A pivot is needed where a swinging link joins the head of a watch hand remover.

The head is brass, 5.4 mm thick at that point, with a 0.9 mm slit in the middle. A 1.25 mm hole runs through both cheeks. The link in the slit is hardened steel, 0.8 mm thick, with a 1.3 mm eye. It swings 29 degrees and carries about 5 N. It must stay free after assembly, while the pivot itself stays put for the life of the tool.

Keep whatever shows on the cheeks within 2 mm of the hole's centre. Fitting is by hand at a bench. 10,000 a year.

Strength is no issue: 5 N over two 1.2 mm sections is about 2 N/mm². Fitting decides the design. A screw would need a thread in a 2.25 mm cheek and could work loose, so this is a rivet, set by hand.

It is cold-headed from soft C260 brass wire, which spreads under a light hammer before the cheeks suffer. The shank is 1.2 mm, an easy fit in the 1.25 mm holes, and leaves the link 0.1 mm of play. A shim in the slit during peening keeps the cheeks from closing on the link.

Once set, it has a head on each cheek, 1.7 mm across and 0.4 mm high. That overlaps the hole by about 0.2 mm all round and stays well inside the 2 mm limit. The heads' edges are rounded, so they don't catch on fingers or cloth.

The part in CadQuery (millimetres):

```python
"""Yoke rivet."""

import cadquery as cq

RIVET_D = 1.2
RIVET_HEAD_D, RIVET_HEAD_H = 1.7, 0.4
YOKE_T = 5.4
d = RIVET_D
grip = YOKE_T
head_d = RIVET_HEAD_D
head_h = RIVET_HEAD_H

head = (
    cq.Workplane("XY")
    .workplane(offset=grip / 2)
    .circle(head_d / 2)
    .extrude(head_h)
    .faces(">Z")
    .edges()
    .fillet(0.8 * head_h)
)

result = (
    cq.Workplane("XY")
    .cylinder(grip, d / 2)
    .union(head)
    .union(head.mirror("XY"))
)
```
